All outside connections of a small delivery robot meet on one panel at its rear. Dimensions in mm, from the robot's middle and the floor.

- Snap-in units, with barbs that catch 2 mm behind their rims: main switch, cut-out 28.5 × 22; Ethernet coupler, 16 × 19; USB-C socket, 14 × 8. Each rim adds 1.5 all round.
- Three round sockets with M16 threads, for charger, outside stop and accessories. Their nuts are 18 across flats, their plugs 19.5 across.
- Two upright lips carry it, with M4 threads at x ±94, heights 164 and 184. Between the lips' walls, 160 is free.
- The cover's opening is 210 wide and ends at height 197, with corners of radius 4. A door below ends at 150.
- Fuses and boards behind must be reachable.
- A push of 30 N on any switch or plug.
- Quantity: 200 a year.

Six units have to share 160 mm of width, so they stand in one row at height 176. The round sockets for the outside stop and the accessories are 24 mm apart, which leaves 4.5 mm between their plugs.

The snap-in units fix the thickness: their barbs catch behind 2 mm. In steel that is stiff enough. The weakest place is beside the switch, where 23 mm of the panel's 45 mm height remains. A 30 N push there gives 1.4 N m, or about 90 MPa.

Everything is a flat cut-out, so the laser makes the whole shape, and a changed connector costs only a new cutting file. Tumbling dulls the edges before zinc plating of about 0.01 mm a face. Powder coating would be too thick for the snap-in units: at 0.06 to 0.1 mm a face it would make the sheet 2.12 to 2.2 mm thick, so that barbs made for 2 mm wouldn't catch, and it would narrow each cut-out by as much. Zinc adds only 0.02 mm to the sheet and takes as little from each cut-out, so the barbs catch. The panel keeps the look of bare metal. The round holes are 16.2 mm.

Four M4 screws hold the panel, and it comes out through the cover's opening, with 1 mm free all round, to reach the fuses.

The part in FreeCAD (millimetres):

```python
"""Port panel, seen from behind the robot: x runs from its middle to its right, y up from the floor. PORT_X counts to its left."""

import FreeCAD as App
import Part
from FreeCAD import Vector

SHEET = 2  # thickness; zinc-plated, since the barbs don't catch behind powder coating
LIP_X = 94
DOOR_HALF = 104
DOOR_TOP = 150
PORT_TOP, PORT_Z, PORT_SCREW_ZS = 196, 176, (164, 184)
PORT_X = {"charge": -64, "ethernet": -41, "switch": -13, "user": 17, "stop": 41, "usb": 64}
SWITCH_CUT, ETHERNET_CUT, USB_CUT = (28.5, 22), (16, 19), (14, 8)
CLEAR = {3: 3.4, 4: 4.5, 5: 5.5, 6: 6.6}
SIDES = (-1, 1)  # left, right

panel = Part.makeBox(2 * DOOR_HALF, PORT_TOP - DOOR_TOP - 1, SHEET, Vector(-DOOR_HALF, DOOR_TOP + 1, 0))
panel = panel.makeFillet(3, [e for e in panel.Edges if abs(e.Length - SHEET) < 1e-6])

cuts = [Part.makeCylinder(CLEAR[4] / 2, SHEET, Vector(side * LIP_X, z, 0)) for side in SIDES for z in PORT_SCREW_ZS]
for port, (width, height) in (("switch", SWITCH_CUT), ("ethernet", ETHERNET_CUT), ("usb", USB_CUT)):
    cuts.append(Part.makeBox(width, height, SHEET, Vector(-PORT_X[port] - width / 2, PORT_Z - height / 2, 0)))
for port in ("user", "stop", "charge"):  # GX16 sockets
    cuts.append(Part.makeCylinder(8.1, SHEET, Vector(-PORT_X[port], PORT_Z, 0)))

result = panel.cut(cuts)
Part.show(result)
```
